- Holds one front corner of a sweeper's large plastic hood to the steel tray beneath it.
- Datum: the top of the tray, which is 3 mm steel.
- The hood's wall is 4 mm thick and takes an M5 screw from outside, 172 mm above the datum. Lower down, another panel covers the wall.
- At the screw the wall leans inboard by about 5°. The screw is square to the wall.
- The hood lifts straight off once its screws are out, and nobody can reach inside to hold a nut.
- Someone leaning on the hood pushes with 150 N at the screw.
- Sheltered but damp. 40 a year.

The screw sits high, so this is a tall bracket, and the push of 150 N sets its thickness. At the lower bend that is 150 N x 162 mm = 24 N m. A section of 40 x 5 mm has 167 mm³, which gives 146 MPa against 235 for S235.

The same 5 mm takes a tapped M5 hole with six turns of thread, so no nut is needed inside the hood.

The blank is laser-cut and bent twice. The first bend, at 90°, makes a short base that reaches 32 mm inboard and is welded to the tray. The second tips the top tab to the wall's lean, so the plastic is clamped flat and not pulled out of shape. The screw is 20 mm up the tab from where the bend ends. Its thread is cut after bending, square to the tab.

The part in CadQuery (millimetres):

```python
"""Hood foot."""

import math
import cadquery as cq

SKIN = 4
HOOD_SCREW_Z, HOOD_TAB = 172, 20  # the front screws stand above the panel that covers the hood's lower wall, so far up the tab of their foot
HOOD_LEAN = 4.719  # how far the hood's wall leans at the screw
w, t, short = 40, 5, 32


def sin(a):
    return math.sin(math.radians(a))


def cos(a):
    return math.cos(math.radians(a))


def hood_tab_screw():
    """y and z of the screw in a front foot of the hood."""
    lean = HOOD_LEAN
    return 2 * t * (1 - cos(lean)) + HOOD_TAB * sin(lean), HOOD_SCREW_Z - (SKIN + 0.3) * sin(lean)


def hood_foot():
    """Its upright stands on y = 0, and the tab at the top leans with the hood's wall."""
    y, z = hood_tab_screw()
    high = z - HOOD_TAB * cos(HOOD_LEAN) - 2 * t * (1 + sin(HOOD_LEAN))
    fold = round(HOOD_LEAN, 1)
    outer = 2 * t  # outer radius of the bends
    top = outer + high  # where the upright ends and the upper bend begins
    tab = HOOD_TAB + 12

    foot = (
        cq.Workplane("YZ")
        .moveTo(short, 0)
        .lineTo(outer, 0)
        .tangentArcPoint((0, outer), relative=False)
        .lineTo(0, top)
        .tangentArcPoint((outer * (1 - cos(fold)), top + outer * sin(fold)), relative=False)
        .polarLine(tab, 90 - fold)
        .polarLine(t, -fold)
        .polarLine(tab, 270 - fold)
        .tangentArcPoint((t, top), relative=False)
        .lineTo(t, outer)
        .tangentArcPoint((outer, t), relative=False)
        .lineTo(short, t)
        .close()
        .extrude(w / 2, both=True)
    )
    foot = foot.edges("|Z and >Y").fillet(3)
    foot = foot.faces(">Z").edges("not |X").fillet(3)

    # M5 thread through the tab
    screw = cq.Plane(origin=(0, y, z), xDir=(1, 0, 0), normal=(0, cos(HOOD_LEAN), -sin(HOOD_LEAN)))
    thread = cq.Workplane(screw).workplane(offset=-0.5).circle(5 / 2).extrude(t + 1)
    return foot.cut(thread)


result = hood_foot()
```
